- Needed: 20,000 a year, two per tabletop football game.
- It closes one end of the field, lets a 34 mm ball through into a catch space behind, and is the front of a glued end box.
- Datum: lower edge, mid-length, field-side face. The wall spans 522 mm between the side panels.
- Field: 6 mm thick, top at height 18, its edge 4.5 mm beyond the field-side face except within 108 mm of the middle.
- Top board: 12 mm thick, upper face at height 104, mitred at 45°.
- Dry dowel joints to the sides: 6 × 25 mm dowels at heights 40 and 72, each standing out 7 mm.
- A keeper whose boot reaches 91 mm either side of the middle must be able to cover the whole goal.
- Someone may lean on the top board with 400 N.

The keeper's reach sets the goal. An arch of 93 mm radius, cut off at the sill, is 180 mm wide there, so his 91 mm each way just covers it. It is 70 mm high, twice the ball.

The sill is at 17.5 mm, half a millimetre under the field, and a slow ball rolls over it. A field groove runs from height 12 to 18.5 and would break out through that sill, so the groove starts 100 mm from the middle on each side and runs out at the ends. It is 6.5 wide and 5 deep.

Decor-faced 12 mm MDF suits a sawn mitre and a routed arch. The sill corners keep the cutter's 3.5 mm radius. Over the arch only 16 mm of board is left at the front and 4 mm at the back. It is the glued top board that makes this strip strong enough to lean on. Dowel holes go 19 mm into the ends.

The model, in FreeCAD:

```python
"""Goal wall."""

import math
import FreeCAD as App
import Part
from FreeCAD import Vector

WIDTH = 546
BOARD = 12  # MDF; its oak decor foil and edge banding count as finish
INNER = WIDTH - 2 * BOARD
FIELD_Z = 276
FIELD_T = 6
GROOVE_W = 6.5
GROOVE_DEPTH = 5
GROOVE_Z = FIELD_Z - FIELD_T + GROOVE_W / 2
BOX_TOP = 362
BOX_Z = 258  # lower edge of the goal wall, which stands on the legs
GOAL_WALL_H = BOX_TOP - BOX_Z
GOAL_R, GOAL_TOP = 93, 346
SILL_Z = FIELD_Z - 0.5  # just under the field, so that a slow ball rolls in and a hard one stays low
GOAL_CORNER = 3.5  # the router's radius
SILL_HALF = 100
WOOD_DOWEL_D = 6  # diameter, and the drill's
WOOD_DOWEL_L = 25  # length
DOWEL_Z, DOWEL_IN_SIDE = (298, 330), 7  # glued in the goal wall and dry in the side, which comes off
DOWEL_EDGE_DEPTH = WOOD_DOWEL_L - DOWEL_IN_SIDE + 1


def strip():
    """A mitred board, its show face on z = 0, its length along Y."""
    points = [(0, 0), (0, -BOARD), (GOAL_WALL_H - BOARD, -BOARD), (GOAL_WALL_H, 0), (0, 0)]
    profile = Part.makePolygon([Vector(x, -INNER / 2, z) for x, z in points])
    return Part.Face(profile).extrude(Vector(0, INNER, 0))


def goal():
    sill = SILL_Z - BOX_Z
    top = GOAL_TOP - BOX_Z
    half = math.sqrt(GOAL_R**2 - (sill - (top - GOAL_R)) ** 2)
    start, end = Vector(sill, -half, 0), Vector(sill, half, 0)
    arc = Part.Arc(start, Vector(top, 0, 0), end).toShape()
    outline = Part.Wire([arc, Part.LineSegment(end, start).toShape()])
    solid = Part.Face(outline).extrude(Vector(0, 0, -BOARD))
    corners = [e for e in solid.Edges if e.BoundBox.ZLength > BOARD / 2]
    return solid.makeFillet(GOAL_CORNER, corners)


def goal_groove():
    x = GROOVE_Z - BOX_Z
    r = GROOVE_W / 2
    start = SILL_HALF + r
    end = INNER / 2 + GROOVE_W
    left, right = Vector(x - r, start, 0), Vector(x + r, start, 0)
    arc = Part.Arc(left, Vector(x, SILL_HALF, 0), right).toShape()
    sides = Part.makePolygon([right, Vector(x + r, end, 0), Vector(x - r, end, 0), left])
    outline = Part.Wire([arc] + sides.Edges)
    return Part.Face(outline).extrude(Vector(0, 0, -GROOVE_DEPTH))


dowel_holes = [
    Part.makeCylinder(
        WOOD_DOWEL_D / 2,
        DOWEL_EDGE_DEPTH,
        Vector(z - BOX_Z, INNER / 2, -BOARD / 2),
        Vector(0, -1, 0),
    )
    for z in DOWEL_Z
]

wall = strip().cut(goal())
for tool in [goal_groove()] + dowel_holes:
    wall = wall.cut(tool)
    wall = wall.cut(tool.mirror(Vector(0, 0, 0), Vector(0, 1, 0)))

result = wall
Part.show(result)
```
